Close the open back of a network jack's metal sleeve and earth it to the board, without welding. Taking x from the board's front edge and z from its underside, the sleeve is 0.25 mm thick and 57.7 mm wide outside with its top at z = 11.9; the plastic jack inside ends at x = 27.25, and the board's top is at z = 1.57. The sleeve offers five 1.3 mm holes in its top at x = 26 (y = 0, ±13.97 and ±25.6) and a window in each side, x = 24.3 to 25 and 2.2 mm high about z = 6, behind which the plastic is recessed 0.45 mm from the sleeve's inner face, while the board has 1.3 mm solder holes at x = 27.4, y = 0 and ±13.97; nothing may rise above z = 13, and 100,000 a year are needed.

The cover is a back plate with laps 2.5 mm long over the sleeve's top and sides, so it can drop on from above after the jack has been filled. The laps also overlap the joint, which leaves no straight slit for radiation.

Nickel-plated brass, 0.25 mm thick, bends easily and takes solder. A progressive die makes it with its dimples. The top lap reaches only z = 12.15.

Five dimples, 0.35 mm deep, drop into the sleeve's holes with 0.05 mm of play all round and locate the cover. One claw at each side, 2 mm wide, is left flat in the die and bent through its window on the jack. Flat, it runs 1.09 mm ahead of the lap, to x = 23.91, so with a window that begins at x = 24.3 its tip lands on the sleeve, 0.39 mm ahead of the opening, and can't get in. The designers of the sleeve and of the plastic jack are therefore asked to lengthen the window and the recess behind it forward by 0.5 mm, to begin at x = 23.8, before their tools are made. That clears the tip by 0.11 mm, of which the dimples' play can take 0.05 mm. Once bent, the claw reaches 0.4 mm past the sleeve's inner face, so the cover can't lift. Three tails, 1 mm wide, pass through the board and stand out 0.9 mm for soldering.

CAD program (CadQuery, mm):

```python
"""Rear shield. Drops on from above; its claws are then bent into the sleeve's windows."""

import cadquery as cq

BOARD_T = 1.57
PORT_PITCH = 13.97
JACK_REAR = 27.5
JACK_W = 57.7
JACK_TOP = 11.9
SHIELD_T = 0.25
LAP_L, DIMPLE_X, DIMPLE_D, DIMPLE_H = 2.5, 26, 0.5, 0.35
DIMPLES = [-25.6, -PORT_PITCH, 0, PORT_PITCH, 25.6]
CLAW_Z = 6
CLAW_W = 2
CLAW_DEPTH = 0.65
TAIL_W = 1
PIN_END = -0.9
REAR_TAILS = [(JACK_REAR - SHIELD_T / 2, y) for y in (-PORT_PITCH, 0, PORT_PITCH)]

t = SHIELD_T
edge, side = JACK_REAR - LAP_L, JACK_W / 2  # front of the laps, inside of the side laps

# back and side laps
shield = (
    cq.Workplane("XY", origin=(0, 0, BOARD_T))
    .moveTo(edge, -side - t)
    .lineTo(JACK_REAR - 2 * t, -side - t)
    .tangentArcPoint((2 * t, 2 * t))
    .lineTo(JACK_REAR, side - t)
    .tangentArcPoint((-2 * t, 2 * t))
    .lineTo(edge, side + t)
    .lineTo(edge, side)
    .lineTo(JACK_REAR - 2 * t, side)
    .tangentArcPoint((t, -t))
    .lineTo(JACK_REAR - t, -side + t)
    .tangentArcPoint((-t, -t))
    .lineTo(edge, -side)
    .close()
    .extrude(JACK_TOP - t - BOARD_T)
)

# top lap
top_lap = (
    cq.Workplane("XZ")
    .moveTo(JACK_REAR, BOARD_T)
    .lineTo(JACK_REAR, JACK_TOP - t)
    .tangentArcPoint((-2 * t, 2 * t))
    .lineTo(edge, JACK_TOP + t)
    .lineTo(edge, JACK_TOP)
    .lineTo(JACK_REAR - 2 * t, JACK_TOP)
    .tangentArcPoint((t, -t))
    .lineTo(JACK_REAR - t, BOARD_T)
    .close()
    .extrude(side - t, both=True)
)

tails = (
    cq.Workplane("XY", origin=(0, 0, PIN_END))
    .pushPoints(REAR_TAILS)
    .rect(t, TAIL_W)
    .extrude(BOARD_T - PIN_END)
)
shield = shield.union(top_lap).union(tails)

# dimples that locate in the sleeve's holes
cone = cq.Solid.makeCone(DIMPLE_D / 2, DIMPLE_D / 2 + DIMPLE_H, DIMPLE_H)
dimples = (
    cq.Workplane("XY", origin=(0, 0, JACK_TOP - DIMPLE_H))
    .pushPoints([(DIMPLE_X, y) for y in DIMPLES])
    .eachpoint(lambda loc: cone.moved(loc), True)
)
shield = shield.union(dimples).cut(dimples.translate((0, 0, t)))

# claws, bent square; flat they reach x = 23.91, so the windows are to begin at 23.8
x = edge - 2 * t - 0.1
claw = (
    cq.Workplane("XY", origin=(0, 0, CLAW_Z))
    .moveTo(edge, side + t)
    .lineTo(x + 2 * t, side + t)
    .tangentArcPoint((-2 * t, -2 * t))
    .lineTo(x, side - CLAW_DEPTH)
    .lineTo(x + t, side - CLAW_DEPTH)
    .lineTo(x + t, side - t)
    .tangentArcPoint((t, t))
    .lineTo(edge, side)
    .close()
    .extrude(CLAW_W / 2, both=True)
)

result = shield.union(claw).union(claw.mirror("XZ"))
```
